Sixteen 1.0 mm pistons work in this block, each sealing its own air channel. Datum: centre of the lower end face, z up, in mm.

The pistons come from above on a 4 × 4 grid at 3.6 pitch. Their ends travel between z 2.7 and 22.7. Each runs through a fixed O-ring, 0.8 inside with 1.0 cord, which should be squeezed 10 to 20 %. A flat steel plate lies on the top face and keeps the rings in.

Two guide rods, which also carry the drive motor, screw into the top at x ±12.5 with M2.5 studs that enter 4.5 deep; the motor can pull 35 N. From below, a hose nipple is bonded into each channel: shank 1.75 × 2, collar 2.4.

The housing leaves a room with rounded ends, 32.3 × 17.25, and 25.2 long. No leak between channels is allowed. Volume: 3,000 a year.

Seal pockets must be round, smooth and equal, so the block is machined. Aluminium 6061-T6 cuts cleanly, and anodising hardens the surface. It measures 32 × 17 × 25 mm, just inside the housing's room.

Each pocket is 2.7 mm wide. Round a 1 mm piston that leaves 0.85 mm for the 1 mm cord, a squeeze of 15 %. It is 1.15 mm deep, so the plate keeps the ring in without crushing it. A 0.15 mm chamfer leads the ring in and still leaves 0.6 mm of flat metal between neighbours.

One small hole through 25 mm would wander. Each channel is therefore drilled from both ends: 1.5 mm from the top, and 1.8 mm from below to a depth of 13.7 mm. Neither is deeper than eight diameters. The lower hole also takes the nipple with a thin gap for adhesive. The pistons touch only the rings. The rod holes are 8 mm deep, so a 6 mm thread has run-out.

The model, in FreeCAD:

```python
"""Cylinder block."""

import FreeCAD as App
import Part
from FreeCAD import Vector

PUMP_LONG = 32
BLOCK_WIDE = 17
BLOCK_HIGH = 25
BORE_PITCH, BORE, POCKET, POCKET_DEEP, POCKET_LEAD = 3.6, 1.5, 2.7, 1.15, 0.15  # the rings are squeezed 15 %, and fill 78 %
BORES = [(BORE_PITCH * i, BORE_PITCH * j) for i in (-1.5, -0.5, 0.5, 1.5) for j in (-1.5, 1.5, -0.5, 0.5)]
SOCKET = 1.8
SOCKET_DEEP = 13.7
RODS = [(-12.5, 0), (12.5, 0)]
ROD_STUD = (2.5, 6)

x, y = (PUMP_LONG - BLOCK_WIDE) / 2, BLOCK_WIDE / 2
outline = Part.Wire([
    Part.makeLine(Vector(-x, -y, 0), Vector(x, -y, 0)),
    Part.Arc(Vector(x, -y, 0), Vector(PUMP_LONG / 2, 0, 0), Vector(x, y, 0)).toShape(),
    Part.makeLine(Vector(x, y, 0), Vector(-x, y, 0)),
    Part.Arc(Vector(-x, y, 0), Vector(-PUMP_LONG / 2, 0, 0), Vector(-x, -y, 0)).toShape(),
])
block = Part.Face(outline).extrude(Vector(0, 0, BLOCK_HIGH))

# half section of a bore, with its socket below and its pocket above
section = [
    (0, 0),
    (SOCKET / 2, 0),
    (SOCKET / 2, SOCKET_DEEP),
    (BORE / 2, SOCKET_DEEP),
    (BORE / 2, BLOCK_HIGH - POCKET_DEEP),
    (POCKET / 2, BLOCK_HIGH - POCKET_DEEP),
    (POCKET / 2, BLOCK_HIGH - POCKET_LEAD),
    (POCKET / 2 + POCKET_LEAD, BLOCK_HIGH),
    (0, BLOCK_HIGH),
    (0, 0),
]
profile = Part.Face(Part.makePolygon([Vector(r, 0, z) for r, z in section]))
bore = profile.revolve(Vector(0, 0, 0), Vector(0, 0, 1), 360)
holes = [bore.translated(Vector(x, y, 0)) for x, y in BORES]

rod_deep = ROD_STUD[1] + 2
holes += [Part.makeCylinder(ROD_STUD[0] / 2, rod_deep, Vector(x, y, BLOCK_HIGH - rod_deep)) for x, y in RODS]

result = block.cut(holes)
Part.show(result)
```
